This part stands upright in a rover arm's shoulder. The reducer that lifts the arm bolts to one face, its motor sleeve to the other. Torque: 100 Nm rated, 200 peak. One a year; outdoors.

In mm from the shoulder axis, y forward, z up:
- Reducer: 107 flange, 48 spigot 2.5 deep, six M5 screws on a 96 circle, the first straight forward.
- Motor sleeve: 48 spigot 2.5 deep, four M4 screws on a 62 circle, at 45 degrees.
- Between the spigots, an M4 set screw in the input hub must be reached from above with a key.
- Turret plate below, at z -59: M5 screws at y -58, -22 and 24.
- Back plate at y -75: M5 screws at z -40 and 44.
- Cover on top, at z 60: M4 screws at y ±35.
- Cable grommets for 14 holes at y -62, z -20 and 10.

Reducer and motor must share one axis, so both spigots go into a single 48 mm bore straight through the plate. I mill it from 6061-T6 and cut the bore and face threads in one set-up; the edge holes follow in a jig.

The set screw fixes the thickness. Two spigots take 2.5 mm each, and a 4.5 mm access hole has to come down between them, so the plate is 10 mm thick. That also gives the M5 reducer screws a full two diameters of thread.

The outline runs from the back plate to 56 mm in front of the axis, just past the reducer's flange, and the front corners are cut off.

If the three foot screws alone held the 200 Nm peak over their 82 mm spread, the end one would see 2.4 kN, well within an M5. The back plate's screws relieve them. The two 14 mm cable holes lie behind the reducer's flange.

The part in FreeCAD (millimetres):

```python
"""Drive cheek."""

import math
import FreeCAD as App
import Part
from FreeCAD import Vector

PX = Vector(1, 0, 0)
PY = Vector(0, 1, 0)
PZ = Vector(0, 0, 1)
NZ = Vector(0, 0, -1)


def circle(d, count, first=0):
    return [polar(d / 2, first + 360 * k / count) for k in range(count)]


def polar(r, angle):
    return r * math.cos(math.radians(angle)), r * math.sin(math.radians(angle))


PITCH = {3: 0.5, 4: 0.7, 5: 0.8, 6: 1, 8: 1.25}
CLEAR = {3: 3.4, 4: 4.5, 5: 5.5, 6: 6.6, 8: 9}
BASE_Z = 640
SPINDLE_TOP = 29
TURRET_T = 8
SHOULDER_Z = 736
CUBE_LOW = BASE_Z + SPINDLE_TOP + TURRET_T - SHOULDER_Z
CUBE_TOP = 60
CUBE_BACK = -75
CHEEK_X = -26
CHEEK_T = 10
DRIVE_CHEEK_FRONT = 56
CHEEK_MID = CHEEK_X + CHEEK_T / 2
CHEEK_FEET = (-58, -22, 24)
CHEEK_BACKS = (-40, 44)
SHROUD_SCREWS = (-35, 35)
CHEEK_CABLES = [(-62, -20), (-62, 10)]
CHEEK_HOLE = 14
SHOULDER_GEAR = {"screws": circle(96, 6), "set_angle": 270}  # size 25 strain wave unit
GEAR_PILOT = 48
WAVE_SET = -CHEEK_T / 2
ARM_SLEEVE_SCREWS = circle(62, 4, 45)


def on_x(points, x):
    return [Vector(x, a, b) for a, b in points]


def outline(points, x):
    corners = on_x(points, x)
    return Part.Face(Part.makePolygon(corners + corners[:1]))


def cut(body, points, way, d, length):
    for p in points:
        body = body.cut(Part.makeCylinder(d / 2, length, p, way))
    return body


def cone(body, points, way, d, length, end=0):
    for p in points:
        body = body.cut(Part.makeCone(d / 2, end / 2, length, p, way))
    return body


def holes(body, kind, points, way, d, depth, through=False, sink=0):
    """Machined holes from their mouths along way: "drill", "ream", "tap", or "bore" with a flat floor. Blind ones end in the drill's point."""
    body = cut(body, points, way, d, depth)
    if sink:
        body = cone(body, points, way, sink, (sink - d) / 2, d)
    if not through and kind != "bore":
        core, floor = {"tap": (d - PITCH.get(d, 0), depth + 2 * PITCH.get(d, 0)), "ream": (d - 0.2, depth + 1), "drill": (d, depth)}[kind]
        if floor > depth:
            body = cut(body, points, way, core, floor)
        body = cone(body, [p + way * floor for p in points], way, core, 0.3 * core)
    return body


def cheek_edges(body, x):
    body = holes(body, "tap", [Vector(x, y, CUBE_LOW) for y in CHEEK_FEET], PZ, 5, 10)
    return holes(body, "tap", [Vector(x, CUBE_BACK, z) for z in CHEEK_BACKS], PY, 5, 12)


def access_way(gear):
    """From the axis toward the wave generator's set screw."""
    y, z = polar(1, gear["set_angle"])
    return Vector(0, round(y), -round(z))


def gear_seat(body, gear, edge):
    """The bore and screws that take a reducer on one face and the motor's sleeve on the other; the access hole comes in from the edge."""
    way = access_way(gear)
    body = holes(body, "drill", [way * edge + Vector(CHEEK_X - WAVE_SET, 0, 0)], way * -1, CLEAR[4], edge - GEAR_PILOT / 2 + 0.5, True)
    body = holes(body, "bore", [Vector(CHEEK_X, 0, 0)], PX, GEAR_PILOT, CHEEK_T, True, GEAR_PILOT + 1)
    body = holes(body, "tap", on_x(gear["screws"], CHEEK_X), PX, 5, CHEEK_T, True)
    return holes(body, "tap", on_x(ARM_SLEEVE_SCREWS, CHEEK_X), PX, 4, CHEEK_T, True)


front = DRIVE_CHEEK_FRONT
p = outline([(CUBE_BACK, CUBE_LOW), (front - 18, CUBE_LOW), (front, CUBE_LOW + 18), (front, CUBE_TOP - 8), (front - 8, CUBE_TOP), (CUBE_BACK, CUBE_TOP)], CHEEK_X).extrude(PX * CHEEK_T)
p = gear_seat(p, SHOULDER_GEAR, CUBE_TOP)
p = holes(p, "drill", on_x(CHEEK_CABLES, CHEEK_X), PX, CHEEK_HOLE, CHEEK_T, True)
p = cheek_edges(p, CHEEK_MID)
p = holes(p, "tap", [Vector(CHEEK_MID, y, CUBE_TOP) for y in SHROUD_SCREWS], NZ, 4, 8)

result = p
Part.show(result)
```
